The lower half of a small infrared sensor head is wanted for a toy quadcopter. It stands on a flat pedestal, 18 × 22 mm, whose top centre is the datum. The pedestal has 1.5 mm pegs, 0.8 mm high, at (5.4, −6) and (−5.4, 7.6), and 1.4 mm screws come up through it at (−5.2, −7.9) and (5.2, 7.9) into the upper half. Between the halves lies an 18 × 21 × 0.8 mm circuit board, its underside 1.8 mm up, with joints that stick out 1.2 mm below it, all within 2.4 mm of one of its two centre lines and within 7.7 mm of the middle. A pin header, 10.2 × 2.5 mm, passes down at (0, 3.4). The upper half's rim, 23.4 × 25.6 mm, meets this one 6 mm up. In that plane four 3 mm emitters look out, one to each side, tilted 12 degrees upward; their axes cross it 12.3 mm from the middle. Annual quantity is 200,000, for dry use.

Four emitters leave through the joint between the halves, so each half forms half of every port. The lamps can then be soldered to the board first and simply laid in. I mould the tub in ABS with 1.1 mm walls and part it along the ports, which the core forms without slides.

Two posts, 3.8 mm thick, carry the board at 1.8 mm and let the screws through. Over a closed floor of 1.1 mm only 0.7 mm would be left for joints that need 1.2 mm. The floor is therefore cut away in a cross, 15.4 mm long each way and 4.8 mm wide, and the pedestal covers nearly all of it from below. A further window passes the header.

Two 1.6 mm holes fit the pedestal's pegs. Half-round tubes, 5.1 mm across, surround the ports on the left and right, and the two long lower edges are rounded to 3.5 mm.

The model, in build123d:

```python
"""Turret tub. The middle of the pedestal's top, the datum, is at (0, 0, 56)."""

import math
from functools import cache
from build123d import *

SMALL_CLEAR = 1.6
HEAD_L = 25.6
HEAD_W = 23.4
HEAD_BOTTOM = 56
HEAD_SPLIT = 62
HEAD_WALL = 1.1
TUBE_D, TUBE_X = 5.1, 13.7
TURRET_SCREWS = [(-5.2, -7.9), (5.2, 7.9)]
TURRET_PEGS = [(5.4, -6), (-5.4, 7.6)]
TURRET_BOARD_Z = HEAD_BOTTOM + 1.8
SOLDER_ROOM = (15.4, 4.8)
TURRET_PLUG_AT = (0, 3.4)
EMITTER_ANGLES = (0, 90, 180, 270)
EMITTER_PORT_AT = 12.3
EMITTER_BEHIND = 3.9
EMITTER_TILT = 12  # upward, so that a beam of 10 degrees each way passes over the blades
PIN_PITCH = 2.54
HEADER_WINDOW = (4 * PIN_PITCH + 0.5, PIN_PITCH + 0.5)
SUB, CLIP = Mode.SUBTRACT, Mode.INTERSECT


def pin(at, z0, z1, d, draft=1, mode=Mode.ADD):
    """A round boss or hole, d across at z0, that narrows toward z1."""
    far = d - 2 * abs(z1 - z0) * math.tan(math.radians(draft))
    foot = Plane((*at, z0), z_dir=(0, 0, z1 - z0))
    add(Solid.make_cone(d / 2, far / 2, abs(z1 - z0), foot) if draft else Solid.make_cylinder(d / 2, abs(z1 - z0), foot), mode=mode)


def inward(points, by):
    """The corners of a closed outline, moved in by so much."""
    ring = list(zip(points[-1:] + points[:-1], points, points[1:] + points[:1]))
    way = math.copysign(1, sum(b[0] * c[1] - c[0] * b[1] for _, b, c in ring))
    moved = []
    for a, b, c in ring:
        m, n = (Vector(p[1] - q[1], q[0] - p[0]).normalized() * way for p, q in ((a, b), (b, c)))
        step = (m + n) * (by / (1 + m.dot(n)))
        moved.append((b[0] + step.X, b[1] + step.Y))
    return moved


def prism(points, z0, z1, draft=1, radius=0, place=Location(), mode=Mode.ADD):
    """A rib, pad or pocket with this outline at z0, that narrows toward z1."""
    by, faces = abs(z1 - z0) * math.tan(math.radians(draft)), []
    for z, inset in ((z0, 0), (z1, by)):
        face = Face(Wire.make_polygon([(x, y, z) for x, y in inward(points, inset)]))
        faces.append(face.fillet_2d(radius - inset, face.vertices()) if radius else face)
    add(place * Solid.make_loft([face.outer_wire() for face in faces], ruled=True), mode=mode)


def oblong(at, size):
    return [(at[0] + i * size[0] / 2, at[1] + j * size[1] / 2) for i, j in ((1, 1), (-1, 1), (-1, -1), (1, -1))]


def both_sides(half):
    """A closed outline from its half at +x."""
    return list(half) + [(-x, y) for x, y in reversed(half) if x]


def along_y(profile, length, draft_from, draft_to):
    """A body with this (x, z, radius) half profile; its ends lean in, from the first height to the second."""
    with BuildPart() as body:
        with BuildSketch(Plane.XZ) as section:
            Polygon(*both_sides([(x, z) for x, z, _ in profile]), align=None)
            for x, z, radius in profile:
                if radius:
                    fillet([v for v in section.vertices() if abs(abs(v.X) - x) + abs(v.Y - z) < 1e-6], radius)
        extrude(amount=length, both=True)
        prism(oblong((0, 0), (60, length)), draft_from, draft_to, 1.5, mode=CLIP)
    return body.part


@cache
def tub_form(inset=0):
    top = HEAD_SPLIT + bool(inset)
    with BuildPart() as form:
        add(along_y([(HEAD_W / 2 - inset, top, 0), (HEAD_W / 2 - 0.15 - inset, HEAD_BOTTOM + inset, 3.5 - inset)], HEAD_L - 2 * inset, top, HEAD_BOTTOM - 2))
    return form.part


def emitter_place():
    """The flange of the emitter that looks along +x; z is its beam."""
    return Location((EMITTER_PORT_AT, 0, HEAD_SPLIT), (0, 90 - EMITTER_TILT, 0)) * Pos(0, 0, -EMITTER_BEHIND)


def emitter_ports():
    return [Rot(0, 0, angle) * emitter_place() * Solid.make_cylinder(1.55, 6.5, Plane((0, 0, 1), (1, 0, 0), (0, 0, 1))) for angle in EMITTER_ANGLES]


def side_tubes(half):
    """half: +1 on the hood, -1 on the tub."""
    start = HEAD_W / 2 - 0.6
    for angle in (0, 180):
        add(Rot(0, 0, angle) * Solid.make_cylinder(TUBE_D / 2, TUBE_X - start, Plane((start, 0, HEAD_SPLIT), (0, half, 0), (1, 0, 0)), 180))


@cache
def make_turret_tub():
    with BuildPart() as tub:
        add(tub_form())
        add(tub_form(HEAD_WALL), mode=SUB)
        side_tubes(-1)
        add(emitter_ports(), mode=SUB)
        for at in TURRET_SCREWS:
            pin(at, HEAD_BOTTOM + 0.5, TURRET_BOARD_Z, 3.8, 2)
            pin(at, HEAD_BOTTOM - 1, HEAD_SPLIT, SMALL_CLEAR, 0, SUB)
        for at, size in ((TURRET_PLUG_AT, HEADER_WINDOW), ((0, 0), SOLDER_ROOM), ((0, 0), SOLDER_ROOM[::-1])):  # the header's window, and 1.8 of room under the board for its joints
            prism(oblong(at, size), HEAD_BOTTOM - 1, TURRET_BOARD_Z, 0, mode=SUB)
        for at in TURRET_PEGS:
            pin(at, HEAD_BOTTOM - 1, HEAD_BOTTOM + 1.5, 1.6, 0, SUB)
    return tub.part


result = make_turret_tub()
```
